A removable front cover is needed for a camera drone's body, 3,000 a year, to shield two cameras, let in cooling air and come off by hand for the memory card. With x to the aircraft's left, y aft and z up, it meets the body at y 39, where the outline is 112 mm wide and runs from z 10 to 80.5, and it rests on two posts that end at y 9, at x ±48.6 and z 38.5, each with an M2 thread. A 14 mm lens reaches forward to y 2 at x -38, z 50; an action camera's body stops at y 9 and is pressed lightly forwards, with its 28 x 24 mm lens block at x 28, z 49 reaching y 3; sun, dust and knocks on landing are normal.

Sunlight and knocks suit ASA, injection-moulded with a 1 mm wall. The shell widens steadily towards the body, so it draws forward off its core without slides.

Its front wall lies between y 8 and y 9. The posts and the action camera both bear on its inner face, so one surface locates everything. The lens openings are 14.6 mm round and 28.6 x 24.6 mm, which leaves 0.3 mm all round. A raised ring surrounds the round lens, and the roof runs forward as a visor to y 4. The small lens stands 2 mm beyond that and the action camera's lens block 1 mm, so the visor alone would protect neither from a head-on knock. The ring therefore runs on to y 1, and the action camera's opening has a rim out to y 2, so that each stands 1 mm ahead of its lens. The small camera's view is at most 13.7 mm wide at y 1, where the ring is 14.9 mm open, and the action camera's 19 mm at y 2, so neither picture is cut. The rim is 1 mm thick at its root and 0.8 mm at its edge. Between rim and visor the mould's steel narrows to 0.8 mm near one corner, with thicker steel on either side.

Eleven upright slots, 10 x 2.2 mm, sit below the cameras and give about 230 mm² for air. Two 2.4 mm holes take M2 thumb screws. All these openings face forward and form in the same draw. Two 2 mm holes through the roof, at x ±10 and y 20, run up and down instead and are drilled after moulding.

CAD program (CadQuery, mm):

```python
"""Nose."""

import cadquery as cq

nose_rows = [(4, 15, 45, 55, 42, 44, 67, 63), (20, 12, 47, 57, 44, 46, 68.5, 73), (39, 10, 49, 58.5, 45, 48, 70, 80.5)]
pod_front = nose_rows[-1][0]
nose_wall = 1
face_y = 8
nose_screw_x = 48.6
nose_screw_z = 38.5
vent_count, vent_pitch, vent_z, vent_size = 11, 8, 26, (2.2, 10)
button_x, button_y, button_z = 10, 20, 75.5
lens_y = 2  # front of the small lens; the action camera's lens block ends 1 mm behind it
eye_x = -38
eye_z = 50
action_x = 28
action_z = 49
action_lens = (28, 24)


def drilling(at, d, depth):
    """A hole drilled downwards, with its point beyond that depth."""
    profile = [(0, 2), (d / 2, 2), (d / 2, -depth), (0, -depth - 0.3 * d)]
    return cq.Workplane("XZ", origin=at).polyline(profile).close().revolve(360, (0, 0), (0, 1))


def row_at(rows, s):
    """The row at s, on curves that pass through the given rows and never overshoot them."""
    rates = [[(v - u) / (b[0] - a[0]) for u, v in zip(a, b)] for a, b in zip(rows, rows[1:])]
    slopes = [rates[0], *([2 * p * q / (p + q) if p * q > 0 else 0 for p, q in zip(a, b)] for a, b in zip(rates, rates[1:])), rates[-1]]
    k = max(0, min(len(rows) - 2, sum(r[0] <= s for r in rows) - 1))
    h = rows[k + 1][0] - rows[k][0]
    t = (s - rows[k][0]) / h
    return [(1 + 2 * t) * (1 - t) ** 2 * a + t * (1 - t) ** 2 * h * p + t * t * (3 - 2 * t) * b + t * t * (t - 1) * h * q
            for a, b, p, q in zip(rows[k], rows[k + 1], slopes[k], slopes[k + 1])]


def curves(runs):
    return cq.Wire.assembleEdges([cq.Edge.makeBezier(list(run)) if len(run) > 2 else cq.Edge.makeLine(*run) for run in runs])


def pod_section(y, belly, chine, wide, waist, eave, eave_z, ridge, wall=0):
    """Shallow V belly, round chine, bulging side, round eave, and a crowned roof with a crease down its middle."""
    toward = lambda p, q, f: p + (q - p) * f
    keel, low = cq.Vector(0, y, belly + wall), cq.Vector(chine - 0.9 * wall, y, belly + wall + 0.05 * chine)
    side, high, top = cq.Vector(wide - wall, y, waist), cq.Vector(eave - 0.9 * wall, y, eave_z - wall), cq.Vector(0, y, ridge - 1.1 * wall)
    crown = cq.Vector(0.4 * eave, y, top.z - 0.25 * (ridge - eave_z))
    a, b, c, d = toward(low, keel, 0.22), toward(low, side, 0.25), toward(high, side, 0.2), toward(high, crown, 0.24)
    runs = [(keel, a), (a, low, b), (b, toward(b, side, 0.9), toward(c, side, 0.9), c), (c, high, d),
            (d, crown, top + cq.Vector(0.14 * eave, 0, -0.07 * (ridge - eave_z)), top)]
    return curves(runs + [[cq.Vector(-p.x, y, p.z) for p in run[::-1]] for run in runs[::-1]])


def nose_room(wall, start):
    return cq.Solid.makeLoft([pod_section(*row_at(nose_rows, y), wall=wall) for y in (start, 14, 19, 24, 29, 34, pod_front + 0.5)])


def nose_recess():
    return cq.Solid.makeLoft([pod_section(y, *nose_rows[0][1:], wall=wall) for y, wall in ((2, 0.9), (face_y, 1.1))])


def rounded_rectangle(width, height, radius):
    return cq.Sketch().rect(width, height).vertices().fillet(radius)


button_holes = [((s * button_x, button_y, button_z), 2, 7.5) for s in (1, -1)]

nose = cq.Workplane(obj=cq.Solid.makeLoft([pod_section(*row_at(nose_rows, y)) for y in range(nose_rows[0][0], pod_front + 1, 5)]))

for s in (1, -1):
    ear = [(16, 53.9, 1), (pod_front, 58.2, 8)]  # y, x of the ridge, half height
    nose = nose.union(cq.Workplane(obj=cq.Solid.makeLoft([
        cq.Wire.makePolygon([cq.Vector(s * x, y, 45), cq.Vector(s * (x - 4), y, 45 + h), cq.Vector(s * (x - 4), y, 45 - h)], close=True)
        for y, x, h in ear
    ])))
    nose = nose.union(
        cq.Workplane("XY", origin=(s * button_x, button_y + 5, button_z))
        .slot2D(10 + 5.5, 5.5, 90)
        .extrude(-7)
    )

nose = nose.cut(cq.Workplane(obj=nose_room(nose_wall, face_y + nose_wall)))
nose = nose.cut(cq.Workplane(obj=nose_recess()))
nose = nose.cut(
    cq.Workplane("YZ", origin=(-70, 0, 0))
    .polyline([(0, 0), (face_y - 0.5, 0), (face_y - 0.5, 45), (3.5, 62), (0, 62)])
    .close()
    .extrude(140)
)  # only the visor stands out

# Ring and rim each stand 1 mm ahead of their lens and take head-on knocks
ring = cq.Solid.makeCone(19 / 2, 18 / 2, face_y + 0.5 - (lens_y - 1), cq.Vector(eye_x, face_y + 0.5, eye_z), cq.Vector(0, -1, 0))
rim = (
    cq.Workplane("XZ", origin=(action_x, face_y + 0.5, action_z))
    .placeSketch(rounded_rectangle(action_lens[0] + 2.6, action_lens[1] + 2.6, 5.3))
    .extrude(face_y + 0.5 - lens_y, taper=0.6)
)
nose = nose.union(cq.Workplane(obj=ring)).union(rim)

opening_depth = face_y + nose_wall - lens_y + 1.2  # out through ring and rim
action_opening = (
    cq.Workplane("XZ", origin=(action_x, face_y + nose_wall, action_z))
    .placeSketch(rounded_rectangle(action_lens[0] + 0.6, action_lens[1] + 0.6, 4.3))
    .extrude(opening_depth, taper=-1)
)
round_openings = (
    cq.Workplane("XZ", origin=(0, face_y + nose_wall, 0))
    .pushPoints([(eye_x, eye_z)])
    .circle(7.3)
    .pushPoints([(nose_screw_x, nose_screw_z), (-nose_screw_x, nose_screw_z)])
    .circle(1.2)
    .extrude(opening_depth, taper=-1)
)
vents = (
    cq.Workplane("XZ", origin=(0, face_y + nose_wall, vent_z))
    .rarray(vent_pitch, 1, vent_count, 1)
    .slot2D(vent_size[1], vent_size[0], 90)
    .extrude(opening_depth, taper=-1)
)
nose = nose.cut(action_opening).cut(round_openings).cut(vents)

for hole in button_holes:
    nose = nose.cut(drilling(*hole))

result = nose
```
